- Holds one BT40 holder in a tool magazine and swings on a pivot; 60,000 a year.
- Positions: from tool axis / back from mouth, in mm. Angles: from the pivot's side, seen from the mouth.
- Holder: 7:24 taper, 44.45 at the mouth, 65.4 long; stud collar 23; drive slot 16.1 wide, floor at 22.6, 65° clockwise.
- Steel grip ring: 20 long, front face 80.2 back, 25.9 across tapering forward to 25.55; front notch 3 wide, 45° anticlockwise. DIN 472 circlip, 26 × 1.2, behind.
- Four M10 × 8 set screws on the diagonals, 90.2 back, outer ends at 32; each backs a 7.7 spring, 50 N, that presses a ball of 8 into the ring. Balls and springs go in through the screw holes.
- Pivot shaft 8 at 54 / 78.5; bracket takes 28 width.
- Roller 24 × 16 at 88 / 44, on a 5.96 pin; 410 N away from the axis.
- Stop pad at 46 / 6.
- Tool 8 kg; changer pulls with 300 N and pushes with 200 N. The mouth takes 300 N sideways, away from the pivot.
- Coolant mist, to 60 °C; width limit 75.

A socket, a key, a stop and a lever in one piece, 60,000 times a year, suit injection moulding. PA6-GF30 is strong enough for the arm and kind to the ground taper.

Even walls govern the shape. The taper stands on twelve ribs in a thin sleeve and is whole only round the holder's small end. The rear block is hollow, with a 3 mm hub round the ring and a pair of ribs to each screw, which also cage the spring.

The ring bears on a shoulder, and a lug fits its notch. The key is 15.8 mm wide, 0.15 mm clear a side.

The arm forks round the roller, so both ends of the pin are held. Its cheeks are at most 5.75 mm thick: 410 × 28 / (2 × 5.6 × 18² / 6) = 19 MPa in bending. A rib down the hollow root gives the pivot shaft a third bearing.

Pivot and pin holes are reamed, screw holes drilled for tapping, and the circlip's groove milled, because these need truer sizes than the mould gives.

CAD program (build123d, mm):

```python
"""Body. z is the tool's axis, from the rear face at 0 to the mouth at 104; the arm points to +x."""

from math import cos, radians, sin, tan
from build123d import *

DRAFT, SLIDE_DRAFT = 1, 0.5
EDGE_R, LIGHT_R = 1.2, 0.6
LENGTH, SLEEVE_D = 104, 55.5
RIM_H, RIM_STEP = 2, 0.1  # seam round the mouth
BLOCK_D, BLOCK_FLATS, BLOCK_L, BLOCK_R, SHOULDER_SLOPE = 65, 56, 39, 1.5, 8
STEP_W, STEP_H = 1.5, 7  # the flat away from the arm is set back at the rear
KEY_ANGLE, KEY_H, KEY_R, KEY_ROOT_R = 65, 9, 2.5, 0.8
KEY_W, KEY_IN = 15.8, 23  # for the BT40 drive slot: 16.1 wide, floor 22.6 from the axis
TAB_X, TAB_Z, TAB_W, TAB_T, TAB_R, TAB_ROOT_R = 46, 95, 28, 5.5, 2, 0.8
GAUGE_D, TAPER, TAPER_L, MOUTH_CHAMFER = 44.45, 7 / 24, 67, 0.5
STUD_ROOM_D = 22  # at the ring; it widens to clear the pull stud's collar of 23
ARM_W, ARM_Z0, ARM_Z1 = 28, 14, 37
PIVOT_X, PIVOT_Z, PIVOT_D, PIVOT_SINK = 54, 25.5, 8, 8.8  # reamed, for the magazine's pivot shaft
ROLLER_X, ROLLER_Z, TIP_R = 88, 60, 8
OUTER_SLOPE, INNER_SLOPE = 61, 57
HEEL_R, CROOK_R, ROOT_R, BLEND_R = 9, 6, 4.5, 1.5
WEB_X, FORK_GAP = 62, 16.5  # the cheeks are under 6 thick, or the nylon would sink
MARK_X, MARK_Z, MARK_D, MARK_DEPTH = 78.5, 45, 10, 0.6
WALL, CORE_R, BULKHEAD_Z, HOLLOW_D, HOLLOW_FLATS = 3, 0.8, 44, 60, 49.5
FLUTE_D, TAPER_RIBS, TAPER_RIB_W = 48.5, 12, 3.2  # at the mouth; the flutes between the ribs shed chips
YOKE_W, YOKE_GAP, YOKE_R = 12.5, 6.5, 27.5  # two ribs behind each plug carry its thread on, and cage the spring
ARM_POCKET_X, ARM_POCKET_Z, ARM_POCKET_W, ARM_POCKET_SINK = 59.5, 33, 19.5, 0.5
SPINE_Z, SPINE_W = 16, 3.5  # a rib down the arm's middle, tied to the hub: the shaft's third bearing
BALL_PLANE = 90.2
BALL_COUNT = 4
FIRST_BALL = 45
SOCKET_D = 26
RING_L = 20
LUG_W, LUG_H, LUG_R = 2.9, 2, 11.5
SLOT_D, SLOT_W = 27.2, 1.3  # DIN 472, for a bore of 26
PLUG_D = 10
PLUG_PITCH = 1.5
PLUG_SINK = 11
TAP_DEPTH = 9  # the thread's end stops a plug while the open ball's spring is still clear of solid
ROLLER_D = 24
PIN_HOLE = 6
PIN_SINK = 7
BALL_Z = LENGTH - BALL_PLANE
BALL_ANGLES = [FIRST_BALL + k * 360 / BALL_COUNT for k in range(BALL_COUNT)]
RING_Z0, RING_Z1 = BALL_Z - RING_L / 2, BALL_Z + RING_L / 2
TAP_DRILL = PLUG_D - PLUG_PITCH
SEAM_Z = LENGTH - RIM_H
UP = (Align.CENTER, Align.CENTER, Align.MIN)
DOWN = (Align.CENTER, Align.CENTER, Align.MAX)
OUTWARD, INWARD = (Align.MIN, Align.CENTER), (Align.MAX, Align.CENTER)


def lean(height, angle=DRAFT):
    return height * tan(radians(angle))


def taper_r(z):
    return (GAUGE_D - TAPER * (LENGTH - z)) / 2


def on_pin(y):
    return Location((ROLLER_X, y, ROLLER_Z), (90, 0, 0))


def radial(angle, r=0, z=BALL_Z):
    """A place on a ball's hole, with its z pointing outward."""
    return Rot(0, 0, angle) * Location((r, 0, z), (0, 90, 0))


def flank(side, slope, z):
    """The arm's outer (1) or inner (-1) flank: where it passes height z, and where it meets the round tip."""
    angle = radians(slope)
    x, top = ROLLER_X + side * TIP_R * sin(angle), ROLLER_Z - side * TIP_R * cos(angle)
    return (x - (top - z) / tan(angle), z), (x, top)


def barrel():
    """Sleeve and rear block, with the block's two flats and the step in one of them."""
    block, sleeve, flat = BLOCK_D / 2, SLEEVE_D / 2, BLOCK_FLATS / 2
    neck = BLOCK_L + lean(block - sleeve, SHOULDER_SLOPE)
    with BuildPart() as part:
        with BuildSketch(Plane.XZ) as profile:
            Polygon((0, 0), (block, 0), (block, BLOCK_L), (sleeve, neck), (sleeve, SEAM_Z), (0, SEAM_Z), align=None)
            fillet(profile.vertices().group_by(Axis.X)[-1] + [profile.vertices().sort_by_distance((sleeve, neck))[0]], BLOCK_R)
        revolve()
        with BuildSketch(Plane.XZ):
            Polygon((STEP_W - flat, -STEP_H), (flat, -STEP_H), (flat, LENGTH), (-flat, LENGTH), (-flat, STEP_H + STEP_W), (STEP_W - flat, STEP_H), align=None)
        extrude(amount=BLOCK_D, both=True, taper=DRAFT, mode=Mode.INTERSECT)
    return part.part


def arm():
    """The cranked arm, still solid, with the round recess in its near cheek."""
    root, foot, toe = BLOCK_FLATS / 2 - ROOT_R, BLOCK_FLATS / 2 - LIGHT_R, ARM_Z0 - 2 * ROOT_R
    (heel, outer), (crook, inner) = flank(1, OUTER_SLOPE, ARM_Z0), flank(-1, INNER_SLOPE, ARM_Z1)
    with BuildPart() as part:
        with BuildSketch(Plane.XZ) as outline:
            with BuildLine():
                Polyline(inner, crook, (root, ARM_Z1), (root, toe), (foot, toe), (foot, ARM_Z0), heel, outer)
                ThreePointArc(outer, (ROLLER_X, ROLLER_Z + TIP_R), inner)
            make_face()
            for corner, radius in ((heel, HEEL_R), (crook, CROOK_R), ((foot, ARM_Z0), ROOT_R)):
                fillet(outline.vertices().sort_by_distance(corner)[0], radius)
        extrude(amount=ARM_W / 2, taper=DRAFT)
        fillet(part.faces().sort_by(Axis.Y)[0].edges(), EDGE_R)
        mirror(about=Plane.XZ)
        with Locations(Plane.XZ.offset(ARM_W / 2) * Pos(MARK_X, MARK_Z)):
            Cylinder(MARK_D / 2, MARK_DEPTH, align=DOWN, mode=Mode.SUBTRACT)
    return part.part


def tab():
    """The flat stop tab near the mouth."""
    with BuildPart() as part:
        with BuildSketch(Plane.XZ):
            with Locations((0, TAB_Z)):
                Rectangle(TAB_X, TAB_T, align=Align.MIN)
        extrude(amount=TAB_W / 2, taper=DRAFT)
        fillet(part.faces().sort_by(Axis.Y)[0].edges().sort_by(Axis.X)[-1], TAB_R)
        fillet(part.faces().sort_by(Axis.Y)[0].edges().filter_by(Axis.X), LIGHT_R)
        mirror(about=Plane.XZ)
    return part.part


def rim():
    """The mouth's end, beyond the seam, with the key."""
    with BuildPart() as part:
        with BuildSketch(Plane.XY.offset(SEAM_Z)):
            Circle(SLEEVE_D / 2 - RIM_STEP)
        extrude(amount=RIM_H + KEY_H, taper=SLIDE_DRAFT)
        with BuildPart(mode=Mode.INTERSECT):
            Cylinder(SLEEVE_D, LENGTH, align=UP)
            with BuildSketch(Plane.XY.offset(LENGTH)):
                with PolarLocations(KEY_IN, 1, -KEY_ANGLE):
                    Rectangle(KEY_W, KEY_W, align=OUTWARD)
            extrude(amount=KEY_H, taper=SLIDE_DRAFT)
        fillet(part.faces().sort_by(Axis.Z)[-1].edges().sort_by(SortBy.LENGTH)[:2], KEY_R)
        fillet(part.faces().filter_by(Plane.XY).sort_by(Axis.Z)[1].edges().sort_by(SortBy.LENGTH)[:2], KEY_ROOT_R)
        fillet(part.faces().filter_by(Plane.XY).sort_by(Axis.Z)[1].edges().sort_by(SortBy.LENGTH)[-1], LIGHT_R)
    return part.part


def outside():
    """The body before any hollow or hole."""
    with BuildPart() as part:
        add([barrel(), tab()])
        sleeve = part.faces().filter_by(GeomType.CYLINDER).sort_by(SortBy.AREA)[-1]
        tab_root = sleeve.edges().filter_by_position(Axis.Z, TAB_Z - EDGE_R, SEAM_Z - EDGE_R)
        fillet(tab_root.filter_by(lambda edge: edge.length > EDGE_R and abs(edge.center().Y) > EDGE_R), TAB_ROOT_R)
        pot, lever = part.part, arm()
        add(lever)
        fillet(new_edges(pot, lever, combined=part.part), BLEND_R)
        add(rim())
    return part.part


def socket():
    """The flutes, the taper and the room for the pull stud. The key's inner face runs on down its flute, so that its root has no notch."""
    with BuildPart() as room:
        with BuildSketch(Plane.XY.offset(LENGTH)):
            Circle(FLUTE_D / 2)
            with PolarLocations(KEY_IN, 1, -KEY_ANGLE):
                Rectangle(KEY_W, KEY_W, align=OUTWARD, mode=Mode.SUBTRACT)
            with PolarLocations(0, TAPER_RIBS, 180 / TAPER_RIBS - KEY_ANGLE):
                Rectangle(FLUTE_D, TAPER_RIB_W, align=OUTWARD, mode=Mode.SUBTRACT)
        extrude(amount=BULKHEAD_Z + WALL - LENGTH, taper=SLIDE_DRAFT)
        fillet(room.edges().filter_by_position(Axis.Z, 0, SEAM_Z), CORE_R)
        with BuildSketch(Plane.XZ):
            Polygon((0, RING_Z1), (STUD_ROOM_D / 2, RING_Z1), *[(taper_r(z), z) for z in (LENGTH - TAPER_L, LENGTH - MOUTH_CHAMFER)],
                    (GAUGE_D / 2 + MOUTH_CHAMFER, LENGTH), (0, LENGTH), align=None)
        revolve()
    return room.part


def hollows():
    """The block's hollows round the hub, between the four yokes; beyond the shoulder they keep within the sleeve."""
    with BuildPart() as rooms:
        with BuildSketch():
            Circle(HOLLOW_D / 2)
            with Locations((BLOCK_FLATS / 2 - WALL, 0)):
                Rectangle(HOLLOW_FLATS, BLOCK_D, align=INWARD, mode=Mode.INTERSECT)
            with PolarLocations(0, BALL_COUNT, FIRST_BALL):
                Rectangle(BLOCK_D, YOKE_W, align=OUTWARD, mode=Mode.SUBTRACT)
                Rectangle(YOKE_R, YOKE_GAP, align=OUTWARD)
            Rectangle(BLOCK_D, WALL, align=OUTWARD, mode=Mode.SUBTRACT)
            Circle(SOCKET_D / 2 + WALL, mode=Mode.SUBTRACT)
        extrude(amount=BULKHEAD_Z, taper=SLIDE_DRAFT)
        fillet(rooms.edges().filter_by_position(Axis.Z, WALL, LENGTH), CORE_R)
        with BuildSketch(Plane.XZ) as shoulder:
            with Locations((FLUTE_D / 2, BLOCK_L - WALL)):
                Trapezoid(BLOCK_D, BLOCK_L, 90 + DRAFT, 90, align=Align.MIN)
            fillet(shoulder.vertices(), CORE_R)
        revolve(mode=Mode.SUBTRACT)
    return rooms.part


def arm_pocket():
    """The hollow in the arm's root, either side of the spine."""
    with BuildPart() as room:
        with BuildSketch():
            with Locations((ARM_POCKET_X, 0)):
                Rectangle(ARM_POCKET_X - BLOCK_FLATS / 2 + ARM_POCKET_SINK, ARM_POCKET_W, align=INWARD)
        extrude(amount=ARM_POCKET_Z, taper=SLIDE_DRAFT)
        with BuildSketch(Plane.XY.offset(SPINE_Z)):
            Rectangle(WEB_X, SPINE_W, align=OUTWARD)
        extrude(amount=ARM_Z1, taper=-SLIDE_DRAFT, mode=Mode.SUBTRACT)
        fillet(room.edges().filter_by_position(Axis.Z, SPINE_Z + LIGHT_R, ARM_Z1), CORE_R)
    return room.part


def ring_socket():
    """The drafted room for the ball ring, with the lug on its shoulder."""
    with BuildPart() as room:
        Cone(SOCKET_D / 2 + lean(RING_Z0, SLIDE_DRAFT), SOCKET_D / 2 - lean(RING_L, SLIDE_DRAFT), RING_Z1, align=UP)
        with BuildSketch(Plane.XY.offset(RING_Z1)):
            with PolarLocations(LUG_R, 1, FIRST_BALL):
                Rectangle(WALL, LUG_W, align=OUTWARD)
        extrude(amount=-LUG_H, taper=DRAFT, mode=Mode.SUBTRACT)
    return room.part


def fork_gap(reach=ROLLER_X + ROLLER_D):
    with BuildPart() as gap:
        with BuildSketch(Plane.YZ.offset(WEB_X)):
            with Locations((0, ARM_Z0 - WALL)):
                Rectangle(FORK_GAP, ROLLER_Z + ROLLER_D - ARM_Z0, align=(Align.CENTER, Align.MIN))
        extrude(amount=reach - WEB_X, taper=-SLIDE_DRAFT)
        fillet(gap.edges().group_by(Axis.X)[0].filter_by(Axis.Z), CORE_R)
    return gap.part


with BuildPart() as body:
    add(outside())
    add([socket(), hollows(), arm_pocket(), ring_socket(), fork_gap()], mode=Mode.SUBTRACT)
    with Locations((0, 0, RING_Z0)):
        Cylinder(SLOT_D / 2, SLOT_W, align=DOWN, mode=Mode.SUBTRACT)
    with Locations(*[Location((PIVOT_X, side * ARM_W / 2, PIVOT_Z), (-90 * side, 0, 0)) for side in (-1, 1)]):
        CounterSinkHole(PIVOT_D / 2, PIVOT_SINK / 2, ARM_W, 90)
    with Locations(on_pin(-ARM_W / 2)):
        CounterSinkHole(PIN_HOLE / 2, PIN_SINK / 2, ARM_W, 90)
    with Locations(*[radial(angle, BLOCK_D / 2) for angle in BALL_ANGLES]):
        Cylinder(TAP_DRILL / 2, BLOCK_D / 2, align=DOWN, mode=Mode.SUBTRACT)
        CounterSinkHole(PLUG_D / 2, PLUG_SINK / 2, TAP_DEPTH, 90)

result = body.part
```
